Requirements for the right-hand pivot of a robot's tilting wrist. A fast drive shaft runs through its middle. All positions are in mm from the wrist's middle, outward.

- Wrist body: flat face at 38, bore Ø37 inward, six M3 threads on Ø43.5.
- Fork bearing: inner ring 50 × 7 wide, from 39 to 46, which must not rub on the wrist body's face. A fixed ring of Ø60 bore lies outside it.
- Drive shaft: two bearings 8 × 19 × 6, starting at 23.5 and 49, and an 11 mm shaft between them. Lip seal 12 × 22 × 4 from 55.8.
- A pulley's flange turns at 60.3.
- Radial load on the pivot about 200 N. The shaft carries up to 1 N m into a mitre gear, whose mesh depends on the shaft's place.
- Grease inside, a dry belt outside.
- 1,500 a year.

The shaft must be concentric with the wrist body's bore, or the mitre gear will sit off its place and the mesh will be wrong by a fixed amount. It must also be concentric with the journal in the fork bearing, or it will shift in the fork as the wrist tilts, and the belt's tension will vary. One turned piece of C45 has the spigot, the journal and the shaft's seats.

A Ø37 spigot, 14.5 mm long, centres it in the wrist body. A Ø54 collar only 1 mm thick bears on the body's face and spaces the bearing's inner ring away from it. The journal is 50.01 mm, a light press.

The screws go in from the end of the journal. Their heads sit on the ring between Ø50 and a Ø30 nose, inside the fixed Ø60 ring. The nose reaches 59.8, half a millimetre short of the pulley's flange, and holds the lip seal.

Inside, two Ø19 seats take the shaft's bearings, 25.5 mm apart and 0.01 under size. The Ø16 bore between them leaves a shoulder for each outer ring.

The part in FreeCAD (millimetres):

```python
"""Trunnion."""

import math
import FreeCAD as App
import Part
from FreeCAD import Vector

FIT = 0.03
GRIP = 0.01  # on the seat of a bearing ring that is pressed
CLEAR = {3: 3.4, 4: 4.5, 5: 5.5, 6: 6.6, 8: 9, 10: 11, 12: 13.5}
SHIM = 0.5  # nominal; the shim between the mitre gear and its bearing, chosen at assembly in steps of 0.05
FORK_HALF = 39
CHEEK_Y = 46
WRIST_R = 38
MITRE_BACK = 23
PULLEY_Y = 59


def polar(r, angle):
    return r * math.cos(math.radians(angle)), r * math.sin(math.radians(angle))


def evenly(count, first=0):
    return [first + 360 * k / count for k in range(count)]


def circle_of(pcd, angles, z=0):
    return [Vector(*polar(pcd / 2, angle), z) for angle in angles]


def spun(corners):
    """A body of revolution from corners (r, z)."""
    points = [Vector(r, 0, z) for r, z in corners]
    section = Part.Face(Part.makePolygon(points + points[:1]))
    return section.revolve(Vector(0, 0, 0), Vector(0, 0, 1), 360)


GEAR_BORE = 37
TRUNNION_PCD = 43.5
EDGE = 0.3

SEAL_SEAT, SEAL_WIDTH = 22, 4  # the drive shaft's lip seal
SEAL_SLEEVE_START = PULLEY_Y - SEAL_WIDTH  # a hard track for the lip, between bearing and pulley
WRIST_SEAL_Y = SEAL_SLEEVE_START + 0.8
SEAL_BOSS_Y = WRIST_SEAL_Y + SEAL_WIDTH
MITRE_BEARING = MITRE_BACK + SHIM
CROSS_BEARING_Y = SEAL_SLEEVE_START - 6

gear_r = (GEAR_BORE - FIT) / 2
flange_r = 54 / 2
cheek_r = (50 + GRIP) / 2
boss_r = 30 / 2
bearing_r = (19 - GRIP) / 2
bore_r = 16 / 2
seal_r = SEAL_SEAT / 2

outside = [
    (gear_r - EDGE, MITRE_BEARING),
    (gear_r, MITRE_BEARING + EDGE),
    (gear_r, WRIST_R),
    (flange_r - EDGE, WRIST_R),
    (flange_r, WRIST_R + EDGE),
    (flange_r, FORK_HALF - EDGE),
    (flange_r - EDGE, FORK_HALF),
    (cheek_r, FORK_HALF),
    (cheek_r, CHEEK_Y - EDGE),
    (cheek_r - EDGE, CHEEK_Y),
    (boss_r, CHEEK_Y),
    (boss_r, SEAL_BOSS_Y - EDGE),
    (boss_r - EDGE, SEAL_BOSS_Y),
]
inside = [
    (bearing_r + EDGE, MITRE_BEARING),
    (bearing_r, MITRE_BEARING + EDGE),
    (bearing_r, MITRE_BEARING + 6),
    (bore_r + EDGE, MITRE_BEARING + 6),
    (bore_r, MITRE_BEARING + 6 + EDGE),
    (bore_r, CROSS_BEARING_Y - EDGE),
    (bore_r + EDGE, CROSS_BEARING_Y),
    (bearing_r, CROSS_BEARING_Y),
    (bearing_r, WRIST_SEAL_Y - EDGE),
    (bearing_r + EDGE, WRIST_SEAL_Y),
    (seal_r, WRIST_SEAL_Y),
    (seal_r, SEAL_BOSS_Y - EDGE),
    (seal_r + EDGE, SEAL_BOSS_Y),
]
trunnion = spun(outside + inside[::-1])

TRUNNION_SCREWS = circle_of(TRUNNION_PCD, evenly(6, 30), CHEEK_Y)
TRUNNION_HOLES = [Part.makeCylinder(CLEAR[3] / 2, CHEEK_Y - WRIST_R, place, Vector(0, 0, -1))
                  for place in TRUNNION_SCREWS]

result = trunnion.cut(TRUNNION_HOLES)
Part.show(result)
```
